Each end of a small carriage's drive axle turns in a ball bearing, and something must keep that bearing in its seat.

- Bearing: 32 mm outside, 10 mm wide, flush with the housing's face. Its seal begins at 25.6 mm diameter and must not be touched.
- The seat has a lead-in of 33 mm diameter at the face.
- Housing: three M3 threads on a 40 mm circle about the axle, equally spaced.
- A wheel hub of 17.5 mm diameter turns through the middle.
- The wheel's inner face runs 4.5 mm from the housing; everything, screw heads of 2.4 mm included, must stay inside that gap.
- A clutch spring pushes the bearing outward with up to 130 N.
- Dust and spatter are about. 1,000 a year.

With 4.5 mm to the wheel and 2.4 mm taken by screw heads, a flat ring is the natural shape. I cut it by laser from 1.21 mm DC01 sheet and zinc-plate it. Ring and heads stand 3.6 mm high and leave 0.9 mm to the wheel.

The bore is 27 mm. That overlaps the bearing's outer ring by 2.5 mm all round, yet clears the seal at 25.6 mm and the turning hub.

The outside is 50 mm, which leaves 3.3 mm of metal beyond the 3.4 mm screw holes. The spring's 130 N comes to 43 N on each M3 screw. Nothing is bent or machined, and the same piece serves both ends of the axle.

The part in OpenSCAD (millimetres):

```openscad
// Bearing cover.

$fn = 96;

eps = 0.01;

retainer_screws = [60, 180, 300];  // angles on the screw circle
retainer_screw_r = 20;
retainer_screw_d = 3.4;
retainer_d = 50;
retainer_bore = 27;
retainer_t = 1.21;

module bearing_cover() {
    difference() {
        cylinder(h = retainer_t, d = retainer_d);

        translate([0, 0, -eps])
            cylinder(h = retainer_t + 2 * eps, d = retainer_bore);

        for (a = retainer_screws)
            rotate([0, 0, a])
                translate([retainer_screw_r, 0, -eps])
                    cylinder(h = retainer_t + 2 * eps, d = retainer_screw_d);
    }
}

bearing_cover();
```
